Two servo motors stick out of the back of a robot's elbow casing. They need a cover that fitters can take off to change them. Positions in mm: sideways from the arm's centre plane, looking forward, and up from the elbow axis.
- The casing's rear face runs from 238 left to 102 right, and from 16 below to 239 up. It is open inside a rim 8 to 15 wide.
- Five M5 threads, 13 deep: at 232 up, 190 and 71 left; at 8 below, 180 and 60 left and 60 right.
- The motors, 130 square, are centred 162 left, 149 up and 20 right, 158 up. With their encoders they reach 63.5 behind the face. Cables fill the space below.
- IP54, with sealant; knocks from crates.
- Motor heat must get out.
- 1,200 a year.

A deep tray that takes knocks and passes heat suggests aluminium. At 1,200 a year a die for a piece 338 x 253 doesn't pay, so it is sand-cast in A356 and faced on its rim.

It is 69 deep with a back 4 mm thick. That leaves 65 inside, 1.5 more than the encoders need. The outline stays 1 mm inside the casing's edge, and a 6 mm flange lies on the rim. All sides have 1.5° of draft, and the rounded back has no corner for a crate to catch.

The five screws stand in bosses 27 across, sunk from behind by a 16 mm cutter until 5 mm of metal is left. The screws can then be a short M5 x 16, although the cover is 69 deep, and their heads are out of harm's way. The lowest 25 mm of the cover are 8 mm shallower.

CAD program (CadQuery, mm):

```python
"""Rear cover, in its place: x runs back from the elbow axis, with the casing's rear face at 126; y runs to the right, z up."""

import cadquery as cq

STOCK = 3  # on cast faces that are machined
DRAFT = 1.5
CLEAR = {3: 3.4, 4: 4.5, 5: 5.5, 6: 6.6, 8: 9, 10: 11, 12: 13.5, 16: 17.5, 20: 22}
CASING_NEAR, CASING_FAR, CASING_TOP = -238, 102, 239
CASING_REAR = 126
REAR_COVER_SCREWS = [(-190, 232), (-71, 232), (-180, -8), (-60, -8), (60, -8)]
REAR_COVER_END = 195


def oblong(a0, a1, b0, b1, radius):
    return cq.Sketch().rect(a1 - a0, b1 - b0).vertices().fillet(radius).moved(cq.Location(((a0 + a1) / 2, (b0 + b1) / 2, 0)))


def pad(start, end, sketch, rounded=0):
    """Extrudes a sketch along x from one level to another, with draft; its edges at the end may be rounded."""
    feature = cq.Workplane("YZ", origin=(start, 0, 0)).placeSketch(sketch).extrude(end - start, taper=DRAFT)
    return feature.faces(">X").edges().fillet(rounded) if rounded else feature


def rear_cover_body():
    return (
        pad(CASING_REAR - STOCK, REAR_COVER_END, oblong(CASING_NEAR + 3, CASING_FAR - 3, 10, CASING_TOP - 3, 22), rounded=18)
        .union(pad(CASING_REAR - STOCK, REAR_COVER_END - 8, oblong(CASING_NEAR + 12, CASING_FAR - 6, -14, 60, 14), rounded=10))
        .union(pad(CASING_REAR - STOCK, CASING_REAR + 6, oblong(CASING_NEAR + 1, CASING_FAR - 1, -15, CASING_TOP - 1, 10)))
    )


def rear_cover_room():
    room = pad(
        CASING_REAR - STOCK - 1, REAR_COVER_END - 4, oblong(CASING_NEAR + 7, CASING_FAR - 7, 14, CASING_TOP - 7, 18), rounded=14
    ).union(
        pad(CASING_REAR - STOCK - 1, REAR_COVER_END - 12, oblong(CASING_NEAR + 16, CASING_FAR - 10, -10, 56, 10), rounded=6)
    )
    for at in REAR_COVER_SCREWS:
        post = (
            cq.Workplane("YZ", origin=(REAR_COVER_END, 0, 0))
            .moveTo(*at)
            .circle(27 / 2)
            .extrude(CASING_REAR - STOCK - 2 - REAR_COVER_END, taper=DRAFT)
        )
        room = room.cut(post)
    return room


body = rear_cover_body()
room = rear_cover_room()

# the machined joint face, the screws' head room and their clearance holes
face = cq.Workplane("YZ", origin=(CASING_REAR - STOCK - 1, -68, 111)).rect(344, 260).extrude(STOCK + 1)
heads = (
    cq.Workplane("YZ", origin=(CASING_REAR + 5, 0, 0))
    .pushPoints(REAR_COVER_SCREWS)
    .circle(16 / 2)
    .extrude(REAR_COVER_END - CASING_REAR - 5)
)
holes = (
    cq.Workplane("YZ", origin=(CASING_REAR, 0, 0))
    .pushPoints(REAR_COVER_SCREWS)
    .circle(CLEAR[5] / 2)
    .extrude(6)
)

result = body.cut(room).cut(face).cut(heads).cut(holes)
```
